A twin-hull boat 1.65 m long needs one cross frame, 1,156 mm ahead of its transom, that stiffens both hulls and ties them over the tunnel. Heights are from the skegs' soles, widths from the centreline. Inside the skins, the tunnel's roof is at 635 and its sides are at 199 below the roof and 206 at height 288, with a 44 mm corner radius. The bottom rises from 247 at 230 out to 454 at 453 out; the side reaches 458 at the rim, height 674. In each hull a battery floor's tongue, 272 to 334 out, rests at height 398, and an instrument tray is bolted on with M5 at height 679, 270 and 360 out. Floor and tray bring 14.5 kg per hull, at up to 3 g. Bilge water must run past. The yearly need is 24.

One piece does all of this: a frame in each hull and a beam between them. It is routed from 9 mm marine plywood, which bonds to the skins through a 1 mm gap filled with adhesive; only on the middle 222 mm of the tunnel's roof is the gap 0.15 mm.

- **Beam.** It runs from the tunnel's roof up to 722, 87 mm deep, and slopes down to 670 at the sides. Five 45 mm holes on its middle line, where bending stress is least, save weight.
- **Windows.** Each is 120 x 212 mm with 15 mm corners. Its lower edge at 398 is the sill for the floor. At the tongue's outer edge 54 mm of wood is left under the sill for the floor's half of the 430 N that slamming brings to each hull.
- **Drain.** The inner lower corner stops 45 mm above the keel's underside, so bilge water passes below.

The tray's bolts go through 5.5 mm holes.

The model, in OpenSCAD:

```openscad
// Fore bulkhead, drawn flat: x is the width to starboard of the centreline, y the height above the skegs' soles.
//
// z runs aft from the forward face, which is 1,156 mm ahead of the transom. What stands under n == 0 is for the aft bulkhead and isn't cut here.

$fn = 96;
eps = 0.01;

SIDES = [-1, 1];  // port, starboard
CLEAR_5 = 5.5;  // ISO 273, medium
BED = 0.15;  // sealant or glue between a shell and what sits on it
HALF_BEAM = 622;
WALL = 4.2;  // means; forming may leave half as much near the rims, and what is fixed there suits any such wall
DECK_WALL = 3.8;
DRAFT = 1.2;  // of all upright walls
SHEER_R = 2620;  // the sides are arcs in plan, widest at this x
SHEER_X = -275;
TUNNEL_HALF = 222;  // at the transom; it narrows toward the bows
TUNNEL_TAPER = 0.03;
TUNNEL_Z = 631;
TUNNEL_R = 40;
SEAM_Z = 657;
RIM_Z = 674;
SEAM_GAP = 3.2;  // takes up what the two shells differ by
SEAM_STEP = DECK_WALL + SEAM_GAP;
BILGE_R = 20;  // of the hull's keels, chines and corners
KEEL_FLAT = 3;  // between the two rounds of each keel
STATION_0 = 20;
STATION_STEP = 168;
KEEL_Z = [240, 240, 240, 240, 240, 240, 240, 243, 253, 284, 350];  // from the transom to the stem
CHINE_Z = [322, 323, 326, 333, 351, 383, 422, 460, 493, 518, 537];
PLY = 9;
FRAME_GAP = 1;  // the fillet of adhesive round each frame
ROUTED_R = 15;  // the corners of its windows
BULKHEAD_STATIONS = [4, 7];
WINDOW_Y = [[255, 530], [240, 360]];
BEAM_Z = 722;
BEAM_HALF = 300;
LIMBER = 45;
WINDOW_TOP = 610;
// they lighten the bulkheads: count, pitch, diameter; z, diameter
BEAM_HOLES = [5, 70, 45];
BEAM_HOLE_Z = 679;
SILL_HOLE_Y = [285, 375];
SILL_HOLE = [342, 60];
FORE_TENON = [345, 375];
MORTISE_PLAY = 0.2;
FLOOR_Z = 398;
BATTERY_AT = [-865, 315];
POLE_AT = [120, 62];
LEAD_Z = 644;
LEAD_WAY = 20;
PAYLOAD_Z = 659;
PAYLOAD_BOLT_AT = [45, 20];
DRIVE_Y = 497;

LEAN = tan(DRAFT);
SHEER_Y = HALF_BEAM - SHEER_R;
WET_DECK_Z = TUNNEL_Z + WALL + BED;

function unit(v) = v / norm(v);

// The arc of radius r that rounds corner p between its neighbours a and b.
function rounded(a, p, b, r) =
    let (
        u = unit(a - p),
        v = unit(b - p),
        angle = acos(u * v),
        centre = p + unit(u + v) * r / sin(angle / 2),
        start = p + u * r / tan(angle / 2) - centre,
        from = atan2(start.y, start.x),
        sweep = (180 - angle) * sign(cross(-u, v)),
        steps = max(1, ceil(abs(sweep) * $fn / 360))
    )
    [for (i = [0:steps]) let (t = from + sweep * i / steps) centre + r * [cos(t), sin(t)]];

// A shape through corners [x, y]; [x, y, r] is a rounded one.
module outline(points) {
    count = len(points);
    xy = [for (p = points) [p[0], p[1]]];
    polygon([
        for (i = [0:count - 1])
            each is_undef(points[i][2])
                ? [xy[i]]
                : rounded(xy[(i + count - 1) % count], xy[i], xy[(i + 1) % count], points[i][2])
    ]);
}

module drill(places, d) {
    for (p = places) translate(p) circle(d = d);
}

// Half breadth of the hull's outer side.
function side_y(x, z, inset = 0) =
    SHEER_Y + sqrt(pow(SHEER_R - SEAM_STEP - inset - LEAN * (SEAM_Z - z), 2) - pow(x - SHEER_X, 2));

// Half breadth of the tunnel.
function tunnel_y(x, z, inset = 0) =
    TUNNEL_HALF + TUNNEL_TAPER * x + SEAM_STEP + inset + LEAN * (SEAM_Z - z);

// A station's x, and [y, z] of the centres of the keel's outer round and of the chine's round.
function station(k) =
    let (x = STATION_0 - k * STATION_STEP, keel = KEEL_Z[k] + BILGE_R)
    [
        x,
        [tunnel_y(x, keel, BILGE_R) + KEEL_FLAT, keel],
        [side_y(x, CHINE_Z[k], BILGE_R), CHINE_Z[k]]
    ];

// The height at which a frame clears the inside of the bottom panel, at station k and half breadth y.
function bottom_z(k, y, gap = FRAME_GAP) =
    let (s = station(k), keel = s[1], run = unit(s[2] - keel))
    keel[1] + (y - keel[0]) * run[1] / run[0] - (BILGE_R - WALL - gap) / run[0];

// A slot with round ends for a tenon, in the aft bulkhead only.
module mortise(y, tenon) {
    hull() drill([for (z = tenon) [y, z]], PLY + MORTISE_PLAY);
}

module window(size, r) {
    offset(r = r) square([size.x - 2 * r, size.y - 2 * r], center = true);
}

n = 1;

k = BULKHEAD_STATIONS[n];
inset = WALL + FRAME_GAP;
x = station(k)[0];
keel = station(k)[1];
chine = station(k)[2];
low = KEEL_Z[k] + LIMBER;
top = RIM_Z - 4;
side = side_y(x, chine[1], inset);
heel = chine[0] - (bottom_z(k, chine[0]) - low) * (chine[0] - keel[0]) / (chine[1] - keel[1]);
half = [
    [TUNNEL_HALF / 2, WET_DECK_Z],
    [tunnel_y(x + PLY, WET_DECK_Z, inset), WET_DECK_Z + FRAME_GAP, TUNNEL_R + WALL],
    [tunnel_y(x + PLY, low, inset), low],
    [heel, low],
    [side, bottom_z(k, side), BILGE_R],
    [side_y(x, top, inset), top],
    [BEAM_HALF, BEAM_Z, 4 * ROUTED_R]
];

module bulkhead() {
    linear_extrude(PLY) difference() {
        outline(concat(half, [for (i = [len(half) - 1:-1:0]) [-half[i][0], half[i][1], half[i][2]]]));

        for (s = SIDES)
            translate([s * (WINDOW_Y[n][0] + WINDOW_Y[n][1]) / 2, (FLOOR_Z + WINDOW_TOP) / 2])
                window([WINDOW_Y[n][1] - WINDOW_Y[n][0], WINDOW_TOP - FLOOR_Z], ROUTED_R);

        drill([for (i = [0:BEAM_HOLES[0] - 1]) [(i - (BEAM_HOLES[0] - 1) / 2) * BEAM_HOLES[1], BEAM_HOLE_Z]],
              BEAM_HOLES[2]);

        drill([for (s = SIDES, y = [-PAYLOAD_BOLT_AT[0], PAYLOAD_BOLT_AT[0]])
                  [s * BATTERY_AT[1] + y, PAYLOAD_Z + PAYLOAD_BOLT_AT[1]]],
              CLEAR_5);

        if (n == 0) {
            drill([for (s = SIDES, y = [-POLE_AT[1], POLE_AT[1]]) [s * BATTERY_AT[1] + y, LEAD_Z]], LEAD_WAY);
            for (s = SIDES) {
                mortise(s * DRIVE_Y, FORE_TENON);
                drill([for (y = SILL_HOLE_Y) [s * y, SILL_HOLE[0]]], SILL_HOLE[1]);
            }
        }
    }
}

bulkhead();
```
